The inspection hatch in our robot's foot sits at boot and pallet-truck height, and I want its middle stiffened from outside. The hatch is a flat steel plate 200 wide, 100 high and 6 mm thick. Measured from its centre, two screws hold it at 91 mm to the left and right, with heads 10.5 mm across that a key must reach. Behind it is an opening 164 × 70 mm. Take a knock of 1 kN at the centre. Your piece may stand out up to 10 mm and must stay within the hatch's outline. It lives indoors among dust and oil film. We need 60 a year.

Treated as a beam on its two screws, the hatch sees 1,000 × 182 / 4 = 45.5 N m at the centre. The bare 6 mm plate would reach 76 MPa there. A 3 mm doubler welded on makes the middle 9 mm thick: 96 × 9² / 6 = 1,296 mm³, or 35 MPa.

It need not run the full width. At 45 mm from the centre the moment is down to 23 N m, and the 6 mm plate alone carries that at 38 MPa. So the strip is 90 mm wide, which also leaves the screw heads free.

Its height is 96 mm, 2 mm short of the hatch at top and bottom, to leave a ledge for the weld. It is laser-cut from S235 sheet, which welds readily to the hatch, with 2 mm corner radii and no bends or holes.

CAD program (FreeCAD, mm):

```python
"""Hatch strip."""

import FreeCAD as App
import Part
from FreeCAD import Vector

HATCH = (200, 100, 6)
HATCH_STRIP = (90, 3)


def make_hatch_strip():
    dx, dy, dz = HATCH_STRIP[0], HATCH[1] - 4, HATCH_STRIP[1]
    bar = Part.makeBox(dx, dy, dz, Vector(-dx / 2, -dy / 2, 0))
    corners = [e for e in bar.Edges if abs(e.CenterOfMass.z - dz / 2) < 1e-6]
    return bar.makeFillet(2, corners)


result = make_hatch_strip()
Part.show(result)
```
